Film comes on 3 inch cores whose bore varies from 76.2 to 77.2 mm. Two of these pieces, one from each side, must centre the core on a smooth 29.9 mm shaft and grip it so that roll and shaft turn together.

A roll can weigh 50 kg, so count on 250 N for each piece. It has to slide on to the shaft easily and be fixed at any place by hand, with a second lock that takes a tool, and neither may mark the shaft. With the usual 95 mm roll there are at least 140 mm between the core's end and the nearest post. The shaft's axis is 218 mm above the base. Pieces are handled at every roll change, in a dry room. Yearly need: 120.

A taper takes up the spread in bore. It grows from 65 to 95 mm over 45 mm, so every core in the range seats 17 to 18 mm in from the tip. At that slope 250 N pushes the piece outward with 250 × 15 / 45 = 83 N, which the locks must hold.

Behind a 15 mm rim the body steps down to a 60 mm neck and a 50 mm hub. The hub has an M8 thread for a hand knob. The neck has an M10 thread, 60° round, for a socket screw. Both screws get brass tips, to spare the shaft. The walls give them 10 and 15 mm of thread.

Free-cutting steel turns and taps quickly and stands repeated clamping. Bore and taper are cut in one chucking, so they run true. The 30 mm bore has 1.5 mm lead-ins, and nickel plating keeps off rust.

The part in CadQuery (millimetres):

```python
"""Cone."""

import cadquery as cq

SHAFT_D = 30
LEAD_IN = 1.5
CONE_TIP, CONE_TAPER = 65, 45  # the taper centres a 3 inch core
CONE_D, CONE_RIM, NECK_D, NECK_L, HUB_D, HUB_L, CONE_EDGE = 95, 15, 60, 20, 50, 25, 1
CONE_L = CONE_TAPER + CONE_RIM + NECK_L + HUB_L
CONE_KNOB_Z, CONE_SCREW_Z, CONE_SCREW_TURN = CONE_L - 11, CONE_L - HUB_L - NECK_L / 2, 60
CONE_KNOB_THREAD = 8

CONE_PROFILE = [(CONE_TIP / 2, 0), (CONE_D / 2, CONE_TAPER),
                (CONE_D / 2, CONE_TAPER + CONE_RIM - CONE_EDGE), (CONE_D / 2 - CONE_EDGE, CONE_TAPER + CONE_RIM),
                (NECK_D / 2, CONE_TAPER + CONE_RIM), (NECK_D / 2, CONE_L - HUB_L - CONE_EDGE), (NECK_D / 2 - CONE_EDGE, CONE_L - HUB_L),
                (HUB_D / 2, CONE_L - HUB_L), (HUB_D / 2, CONE_L - CONE_EDGE), (HUB_D / 2 - CONE_EDGE, CONE_L)]


def radial_hole(d, turn, z):
    return (
        cq.Workplane("YZ", origin=(0, 0, z))
        .circle(d / 2)
        .extrude(NECK_D / 2)
        .rotate((0, 0, 0), (0, 0, 1), turn)
    )


cone = (
    cq.Workplane("XZ")
    .polyline([(SHAFT_D / 2, 0), *CONE_PROFILE, (SHAFT_D / 2, CONE_L)])
    .close()
    .revolve(360, (0, 0, 0), (0, 1, 0))
    .edges(cq.selectors.RadiusNthSelector(0))
    .chamfer(LEAD_IN)
)
for m, turn, z in ((CONE_KNOB_THREAD, 0, CONE_KNOB_Z), (10, CONE_SCREW_TURN, CONE_SCREW_Z)):
    cone = cone.cut(radial_hole(m, turn, z))

result = cone
```
